Each corner of a platform scale rests on a foot that the user turns by hand to level it.
- Datum: the floor, z up along the foot's axis.
- It is fixed to a bought M12 x 50 hexagon-head bolt, which points up into the scale's frame. The head is 18 mm across flats and 7.5 mm thick, and its shank side lies at z 14. The bolt must turn with the foot.
- A jam nut on the bolt comes down to z 20 at the lowest setting.
- Load: 450 kg may rest on two diagonal feet before the scale is levelled, so 2,200 N each.
- It must grip wet, smooth floors, and wet fingers must be able to turn it.
- 80,000 a year.

I mould hard rubber, about 90 Shore A, straight round the bolt's head. The hexagon then drives the foot, and 4 mm of rubber above the head keeps the bolt from pulling out. Below the head are 6.5 mm of rubber. The head presses on them with 2,200 / 281 mm² = 8 MPa in the worst case, so how far they squeeze is to be tested.

The foot is 65 mm across, which leaves about 2,300 mm² on the floor and a pressure of about 1 MPa. A ring groove 3 mm deep divides the sole into a centre and an outer band.

For the fingers, 48 shallow grooves run up the rim, 0.8 mm deep. The top narrows to 55 mm and ends at 18 mm, so the jam nut stays 2 mm clear at the lowest setting.

CAD program (FreeCAD, mm):

```python
"""Foot."""

import math

import FreeCAD as App
import Part
from FreeCAD import Vector

FOOT_D = 65
FOOT_H = 18
FOOT_RIM = 11
FOOT_RIBS = 48
STUD_D = 12
STUD_L = 50
STUD_Z = 14
NUTS = {4: (7, 3.2), 6: (10, 5.2), 8: (13, 6.8), 12: (18, 6), 16: (18, 2)}  # across flats, height
BOLT_HEADS = {6: 4, 8: 5.3, 12: 7.5}


def foot_form():
    r = FOOT_D / 2
    ribs = []
    for i in range(FOOT_RIBS):
        a = 2 * math.pi * i / FOOT_RIBS
        ribs.append(Part.makeCylinder(1.2, FOOT_H, Vector((r + 0.4) * math.cos(a), (r + 0.4) * math.sin(a), 0)))
    profile = [(0, 0), (16, 0), (17, 3), (23, 3), (24, 0), (r, 0), (r, FOOT_RIM), (r - 3, FOOT_RIM + 1), (r - 5, FOOT_H), (0, FOOT_H), (0, 0)]
    face = Part.Face(Part.makePolygon([Vector(x, 0, z) for x, z in profile]))
    return face.revolve(Vector(0, 0, 0), Vector(0, 0, 1), 360).cut(ribs)


def hexagon(flats, h):
    r = flats / math.cos(math.pi / 6) / 2
    points = [Vector(r * math.cos(i * math.pi / 3), r * math.sin(i * math.pi / 3), 0) for i in range(6)]
    return Part.Face(Part.makePolygon(points + points[:1])).extrude(Vector(0, 0, h))


def make_hex_bolt(d, length):
    shank = Part.makeCylinder(d / 2, length, Vector(0, 0, -length))
    return hexagon(NUTS[d][0], BOLT_HEADS[d]).fuse(shank)


stud = make_hex_bolt(STUD_D, STUD_L)
stud.Placement = App.Placement(Vector(0, 0, STUD_Z), App.Rotation(Vector(1, 0, 0), 180))

result = foot_form().cut(stud)
Part.show(result)
```
